- Holds two upright laminate plates of a drone's arm exactly 17 mm apart, face to face, and lets them be screwed together.
- Each plate is 2 mm thick and has a 3.2 mm hole on the common axis.
- M3 screws enter from both outsides, tightened to 0.5 N m, which clamps with about 800 N.
- A horizontal web passes above; its underside is 4.4 mm over the axis.
- Vibration at 117 to 175 Hz, dry air.
- Eight a year, and every gram flies.

A round post, turned from aluminium bar and parted at 17 mm, does this with two square ends in one chucking and no tooling. Aluminium holds an M3 thread at 0.5 N m, which a printed post wouldn't do for long.

The diameter is 6.35 mm, a stock bar size. It leaves 1.2 mm under the web. Between the thread and the outside, the section is π/4 × (6.35² − 3²) = 24.6 mm², so the clamp force gives 33 MPa, far below yield.

Each end is tapped M3, 6 mm deep. An M3 x 6 screw through the 2 mm plate grips over 4 mm and can't bottom. The 2.5 mm core hole goes right through, so one drilling serves both threads. Both rims have a 0.3 mm chamfer, so that no burr lifts the plates.

CAD program (CadQuery, mm):

```python
"""Arm spacer, drawn standing on one end; in the arm it lies level, from plate to plate."""

import cadquery as cq

PLATE = 2  # each upright plate: black glass laminate
ARM_W = 21
ARM_INSIDE = ARM_W - 2 * PLATE
POST_D, POST_THREAD = 6.35, 6
length = ARM_INSIDE

post = (
    cq.Workplane("XY")
    .circle(POST_D / 2)
    .extrude(length)
    .edges("%CIRCLE")
    .chamfer(0.3)
    .faces(">Z")
    .workplane()
    .hole(3, POST_THREAD)  # M3
    .faces("<Z")
    .workplane()
    .hole(3, POST_THREAD)  # M3
    .faces(">Z")
    .workplane()
    .hole(2.5)
)

result = post
```
